Datum: motor axis, with the tooth's middle line as +y.

- **Job:** one sheet of a one-tooth segment. Twelve segments, each 40 mm long, form a servo motor's stator.
- **Rotor:** 50 mm across, 0.5 mm running gap, ten poles, 0.9 T peak in the gap at 250 Hz.
- **Coil:** wound on the single tooth before the ring is closed. Each side holds 35 mm² of round wire inside 0.25 mm paper.
- **Outside:** the ring is welded at its joints, ground to 88.10 mm and shrunk into a housing. No weld may stand above that size.
- **End insulators:** pegs of 1.5 mm at (±4.5, 40.9).
- **Angle lock:** a 2.5 mm screw tip on the middle line, ending 42.85 mm from the axis.
- **Quantity:** 80 sheets a segment, 5.76 million a year.

Millions of equal sheets with a 250 Hz field call for stamped electrical steel. M400-50A, 0.5 mm thick, comes coated with bonding varnish, so a stack holds together without rivets.

Over one 13.35 mm tooth pitch the field averages 0.74 of its peak. A 6.6 mm tooth then carries 0.9 × 0.74 × 13.35 / 6.6 = 1.35 T. The yoke takes half that flux in each direction, at about 1.3 T in its narrowest places, beside the peg holes and at the joints. What is left between y = 27 and 38.8 is the coil's room. The 11 mm tip gathers flux and holds the coil in.

A round tongue of 0.8 mm radius enters a groove 0.06 mm larger on the next segment and lines the ring up. At each joint a notch of 0.5 mm radius keeps the weld bead below the ground surface. A notch in the back, 2.6 mm wide and 1.2 mm deep after grinding, takes the lock screw; the winder grips the segment there too.

The back is stamped at a radius of 44.15 mm, 0.1 mm outside the ground size. Stamped at 44.05 mm it leaves nothing to grind, and a ring cleaned up to 0.03 mm below 88.10 mm can lose all its grip in the hot housing. The notches are set from the ground size, so the lock screw still finds its floor at 42.85 mm.

The part in FreeCAD (millimetres):

```python
"""Stator lamination as stamped, with stock on its back for grinding the welded ring."""

import math
import FreeCAD as App
import Part
from FreeCAD import Vector

FLAT = 50  # the segment's sides are drawn out to this height, then the back is cut round
TEETH, STATOR_D, STATOR_BORE = 12, 88, 51
SHRINK = 0.1  # at least, 0.16 at most; with the housing at 100 C and the iron at 110 C, 0.03 is left and holds 130 N m
CORE_RING_D = STATOR_D + SHRINK  # the welded ring, ground
GRIND_STOCK = 0.1  # on the back's radius; the notches are set from the ground size
SHEET_T = 0.5
TOOTH_W, TIP_W, TIP_Y, NECK_Y, YOKE_Y, SHEET_CORNER = 6.6, 11, 25.9, 27, 38.8, 0.3
TONGUE_R, TONGUE_AT, TONGUE_PLAY, WELD_NOTCH_R = 0.8, 41.9, 0.06, 0.5
PEG_AT = (4.5, 40.9)
PEG_D = 1.5
PEG_PLAY = 0.1
BACK_NOTCH_W, BACK_NOTCH_DEEP = 2.6, 1.2  # the winder grips each segment here, and the lock screw enters the lowest one


def tan(degrees):
    return math.tan(math.radians(degrees))


def polar(radius, degrees):
    return radius * math.cos(math.radians(degrees)), radius * math.sin(math.radians(degrees))


def four(x, y):
    return [(x, y), (-x, y), (-x, -y), (x, -y)]


PEGS = four(*PEG_AT)[:2]

half, back = 180 / TEETH, CORE_RING_D / 2

side = [(TIP_W / 2, TIP_Y - 3), (TIP_W / 2, TIP_Y), (TOOTH_W / 2, NECK_Y), (TOOTH_W / 2, YOKE_Y), (YOKE_Y * tan(half), YOKE_Y), (FLAT * tan(half), FLAT)]
outline = side + [(-x, y) for x, y in reversed(side)]
points = [Vector(x, y, 0) for x, y in outline]
lamination = Part.Face(Part.makePolygon(points + points[:1])).extrude(Vector(0, 0, SHEET_T))
lamination = lamination.common(Part.makeCylinder(back + GRIND_STOCK, SHEET_T))
lamination = lamination.cut(Part.makeCylinder(STATOR_BORE / 2, SHEET_T))
lamination = lamination.cut(Part.makeBox(BACK_NOTCH_W, 2 * BACK_NOTCH_DEEP, SHEET_T, Vector(-BACK_NOTCH_W / 2, back - BACK_NOTCH_DEEP, 0)))
lamination = lamination.removeSplitter()

corners = [e for e in lamination.Edges if e.BoundBox.ZLength > SHEET_T / 2 and abs(e.CenterOfMass.x) < TIP_W / 2 + 0.1]
lamination = lamination.makeFillet(SHEET_CORNER, corners)

tongue = Part.makeCylinder(TONGUE_R, SHEET_T, Vector(*polar(TONGUE_AT, 90 + half), 0))
lamination = lamination.fuse(tongue).removeSplitter()

cuts = [Part.makeCylinder(TONGUE_R + TONGUE_PLAY, SHEET_T, Vector(*polar(TONGUE_AT, 90 - half), 0))]
for angle in (90 + half, 90 - half):  # the weld's bead stays under the fit
    notch = Part.makeCylinder(WELD_NOTCH_R, SHEET_T, Vector(back, 0, 0))
    cuts.append(notch.rotated(Vector(0, 0, 0), Vector(0, 0, 1), angle))
for x, y in PEGS:
    cuts.append(Part.makeCylinder((PEG_D + PEG_PLAY) / 2, SHEET_T, Vector(x, y, 0)))

result = lamination.cut(cuts).removeSplitter()
Part.show(result)
```
